- Closes the air cylinder of a photoresist valve, backs its closing spring and ends the piston's lift.
- Datum: the cylinder's end face, z outward.
- Cylinder: 23 mm square, 18 mm bore. Four M2.5 screws on an 18 mm square, with 6 mm washers, clamp the cap with 100 N each.
- Piston: 17.9 mm crown, its top face at z -2.5 at half lift. It must stop 0.3 mm above that, and rests 0.3 mm below it when shut.
- On the crown lies a loose steel keeper, 11.5 mm across and 1 mm thick, which must not slip sideways.
- Spring: 11 mm outside, 8.4 mm inside, standing on the keeper; 8.7 mm long at half lift.
- Air at up to 0.5 MPa pushes on 204 mm² of piston. The side toward the cap must breathe.
- Solvent vapour, 15 to 35 °C, a million strokes a year.
- Four in each pump: 4,000 a year.

The lift depends on one depth, from the joint face to the stop. A 17.8 mm spigot reaches 2.2 mm into the bore and stops the crown there. Spigot and joint face are formed by the same half of the mould, which parts under the flange, so its closing does not alter that depth. Glass-filled PPS stays stiff and withstands the vapour.

- The spring sits in an 11.8 mm pocket that runs down through the spigot. With the valve shut, the keeper is still 0.4 mm inside it and cannot slide off the stem.
- A 16 mm dome houses the spring, with a 2.1 mm wall and a 1.8 mm roof. With its root radius it stays 0.7 mm clear of the screw washers.
- The 2.5 mm flange is pressed flat on the cylinder. The most the air can lift is 0.5 x 204 = 102 N, against 400 N from the screws.
- A 2 mm breather lies 2.5 mm off centre, inside the spring's coils. The middle of the dome is left for the moulding gate.

CAD program (build123d, mm):

```python
"""Valve cap. The cylinder's end face, the brief's datum, lies at z = 21 here."""

from math import radians, tan
from build123d import *

CLEAR = {2: 2.4, 2.5: 2.9, 3: 3.4, 4: 4.5}
DRAFT = 0.5
EDGE = 0.3
VALVE_W, VALVE_CORNER_R, VALVE_SCREW_PITCH = 23, 2.5, 18
VALVE_LIFT = 0.6
OPEN = VALVE_LIFT / 2
RIM_D = 21
KEEPER_T = 1
BORE_D = 18
CYLINDER_TOP = 21
PISTON_TOP = 18.5
CAP_FLANGE_TOP, CAP_TOP, CAP_DOME_D, CAP_DOME_R, CAP_ROOT_R, SPRING_POCKET_D, BREATHER_D, BREATHER_X = 23.5, 30, 16, 2, 1, 11.8, 2, 2.5
SPRING_FITTED = 8.7
SPRING_Z = PISTON_TOP + KEEPER_T
SPIGOT_PLAY = 0.2


def half_section(points, plane=Plane.XZ, rounds=()):
    """The half section of a round piece from (radius, height) corners; a third item is the centre of an arc that ends there; rounds are (corner, radius)."""
    with BuildSketch(plane) as section:
        with BuildLine():
            for start, end in zip(points, [*points[1:], points[0]]):
                if len(end) == 2:
                    Line(start[:2], end)
                else:
                    first, last = Vector(start[:2]) - end[2], Vector(end[:2]) - end[2]
                    ThreePointArc(start[:2], (first + last).normalized() * first.length + end[2], end[:2])
        make_face()
        for corner, radius in rounds:
            fillet(section.vertices().sort_by_distance(corner)[0], radius)
    return section.sketch


def solid_section(outline, plane=Plane.XZ, rounds=()):
    """The half section between an outline and the axis."""
    return half_section([(0, outline[0][1]), *outline, (0, outline[-1][1])], plane, rounds)


def bore(places, d, depth):
    """Flat-bottomed holes that run down the -z of each place."""
    with Locations(*places):
        Cylinder(d / 2, depth, align=(Align.CENTER, Align.CENTER, Align.MAX), mode=Mode.SUBTRACT)


def lean(height):
    """What a moulded wall of this height loses to draft."""
    return height * tan(radians(DRAFT))


def valve_screw_pattern():
    return GridLocations(VALVE_SCREW_PITCH, VALVE_SCREW_PITCH, 2, 2)


stop_z, seat_z, spigot = PISTON_TOP + OPEN, SPRING_Z + SPRING_FITTED, (BORE_D - SPIGOT_PLAY) / 2
spigot_root, dome_root, seat = (spigot, CYLINDER_TOP), (CAP_DOME_D / 2, CAP_FLANGE_TOP), (SPRING_POCKET_D / 2, seat_z)
dome = (CAP_DOME_D / 2 - lean(CAP_TOP - CAP_FLANGE_TOP), CAP_TOP)
with BuildPart() as cap:
    with BuildSketch(Plane.XY.offset(CYLINDER_TOP)):
        RectangleRounded(VALVE_W, VALVE_W, VALVE_CORNER_R)
        with valve_screw_pattern():
            Circle(CLEAR[2.5] / 2, mode=Mode.SUBTRACT)
    extrude(amount=CAP_FLANGE_TOP - CYLINDER_TOP)
    # the spigot ends the piston's lift
    revolve(solid_section([(spigot, stop_z), spigot_root, (RIM_D / 2, CYLINDER_TOP), (RIM_D / 2, CAP_FLANGE_TOP), dome_root, dome],
                          rounds=[(spigot_root, EDGE), (dome_root, CAP_ROOT_R), (dome, CAP_DOME_R)]), Axis.Z)
    revolve(solid_section([(seat[0] + lean(seat_z - stop_z), stop_z), seat], rounds=[(seat, EDGE)]), Axis.Z, mode=Mode.SUBTRACT)
    bore([Location((BREATHER_X, 0, CAP_TOP))], BREATHER_D, CAP_TOP - seat_z)

result = cap.part
```
